Below a laser head hangs a copper air nozzle, 62 mm under the head's lower face, and two of these parts carry it and feed it with air at 6 bar, so 200 are needed a year. Each meets a flat-bottomed socket in the nozzle's top, 7 mm across and 6 deep, and above it a bore in the head, 8 mm across and 22 deep, whose floor has a 4 mm air hole in the middle; an M4 set screw comes in from the side, 10 mm above the head's lower face. The joint in the head must come apart and be airtight, with an O-ring of 5 x 1.2 mm, and spatter and heat from the work reach the part.

Spatter and heat rule out plastic hose, and the two tubes are the nozzle's only support, so I turn it from stainless tube, 8 mm outside and 4 inside.

At the foot a spigot of 6.94 mm goes 5.5 mm into the socket, until the tube's shoulder stands on the copper. The shoulder sets the height, and the thin gap round the spigot draws in solder.

The upper end has to slide, and two tubes fixed to one nozzle are never quite parallel. So it is turned down to 7.92 mm, with 0.08 of play. It ends in a nose 5.2 mm across and 0.95 high, which stands on the bore's floor. The O-ring lies round the nose and is squeezed from 1.2 to 0.95 mm, 21 %, however hard the tube is pushed. On the way in the ring is narrower than the bore, so the set screw's hole doesn't cut it. Air pushes each tube down with about 0.6 x 50 = 30 N, which the set screw holds.

CAD program (build123d, mm):

```python
"""Jet tube."""

from types import SimpleNamespace as Sizes
from build123d import *

JET_TUBE_D = 8
JET_DROP = 62
JET_BORE = 4
JET_SOCKET = 6
JET_SOCKET_D = 7
JET_TUBE_IN = 22
JET_PLAY = 0.08
JET_NOSE = Sizes(d=5.2, h=0.95)


def outline(points):
    """A flat face through corners (x, y) or (x, y, radius)."""
    with BuildSketch(mode=Mode.PRIVATE) as sketch:
        with BuildLine():
            Polyline(*[p[:2] for p in points], close=True)
        make_face()
        for x, y, radius in (p for p in points if len(p) > 2):
            fillet(sketch.vertices().sort_by_distance((x, y, 0))[0], radius)
    face = sketch.face()
    return face if face.normal_at().Z > 0 else -face


def round_bodies(face, profile, points=((0, 0),), mode=Mode.ADD):
    """Revolves a profile of (radius, height[, corner radius]) about the plane's normal, at each point."""
    solid = Solid.revolve(Plane.XZ * outline(profile), 360, Axis.Z)
    add([solid.moved(face.location * Pos(x, y)) for x, y in points], mode=mode)


def jet_tube_profile():
    """z = 0 is the shoulder that stands on the copper nozzle; the head's lower face is at z = 62."""
    r, spigot, slide, nose = (d / 2 for d in (JET_TUBE_D, JET_SOCKET_D - 0.06, JET_TUBE_D - JET_PLAY, JET_NOSE.d))
    foot, top = 0.5 - JET_SOCKET, JET_DROP + JET_TUBE_IN
    return [(JET_BORE / 2, foot), (spigot - 0.3, foot), (spigot, foot + 0.3), (spigot, 0), (r, 0), (r, JET_DROP - 1), (slide, JET_DROP - 0.5),
            (slide, top - JET_NOSE.h - 0.1), (slide - 0.1, top - JET_NOSE.h), (nose, top - JET_NOSE.h), (nose, top - 0.2), (nose - 0.2, top), (JET_BORE / 2, top)]


with BuildPart() as part:
    round_bodies(Plane.XY, jet_tube_profile())

result = part.part
```
